When the vehicle rides on a trailer, a strap hooks into an M8 swivel eye at each front corner. I need the piece that the eye screws into; two per vehicle, twenty a year.

Measure x from the centre line, y forward from the hull's front edge, z from the ground. The piece is welded to the nose's flank, a 5 mm aluminium wall whose outer face is at x 199, and along the front edge of the aluminium deck frame (y 0, z 472.5 to 487.5). The eye's axis is at y 11, z 475. The eye must seat level with the hull's side at x 245, so that it can turn freely. Its pull is 1.8 kN straight forward at that face. When no eye is fitted, an M8 x 16 screw fills the hole. It lives in rain and mud.

The eye has to sit 46 mm out from the nose, so this is a plain round bar of that length, turned from 6061-T6, which welds to both neighbours.

If only its root held, the weakest section would be the inner groove, 21 mm across and 41 mm from the eye: 1.8 kN x 41 mm over 909 mm3 gives 81 MPa. The weld along the deck frame's edge lowers that. The heat of welding leaves 6061-T6 a yield strength of about 115 MPa there, 1.4 times the 81, so the bar holds.

The outer end is flat, with a 1.5 mm chamfer that leaves a 19 mm seat for the eye. The M8 thread is 20 mm deep, two and a half diameters for aluminium, and takes the 16 mm plug screw without bottoming. It is blind, so no water gets into the nose, and is tapped after welding so that heat does not spoil it. Two shallow grooves run round the outside, near the ends.

The model, in CadQuery:

```python
"""Lashing boss. Ends flush with the hull's side, so that an M8 swivel lashing eye seats and turns; a screw plugs it in use.
Drawn upright: z 0 is the end welded to the nose, and z runs outward, along the vehicle's x."""

import cadquery as cq

HULL_X = 245
NOSE_X = 199
BOSS_D = 22
BOSS_L = HULL_X - NOSE_X
BOSS_THREAD = 20
BOSS_GROOVES, BOSS_GROOVE = (5, BOSS_L - 6), (1, 0.5)  # width, depth
COARSE = {3: 0.5, 4: 0.7, 5: 0.8, 6: 1, 8: 1.25, 10: 1.5, 12: 1.75, 16: 2, 20: 2.5}


def tapped(body, thread, depth):
    """Blind threads, drilled two pitches deeper."""
    drill = round(thread - COARSE[thread] + 0.01, 1)
    return body.cboreHole(drill, thread, depth, depth + 2 * COARSE[thread])


width, depth = BOSS_GROOVE
boss = (
    cq.Workplane("XY")
    .circle(BOSS_D / 2)
    .extrude(BOSS_L)
    .faces("<Z").edges().chamfer(0.5)
    .faces(">Z").edges().chamfer(1.5)
)
for z in BOSS_GROOVES:
    groove = (
        cq.Workplane("XY", origin=(0, 0, z))
        .circle(BOSS_D / 2 + depth)
        .circle(BOSS_D / 2 - depth)
        .extrude(width)
    )
    boss = boss.cut(groove)
boss = tapped(boss.faces(">Z").workplane(origin=(0, 0, BOSS_L)), 8, BOSS_THREAD)

result = boss
```
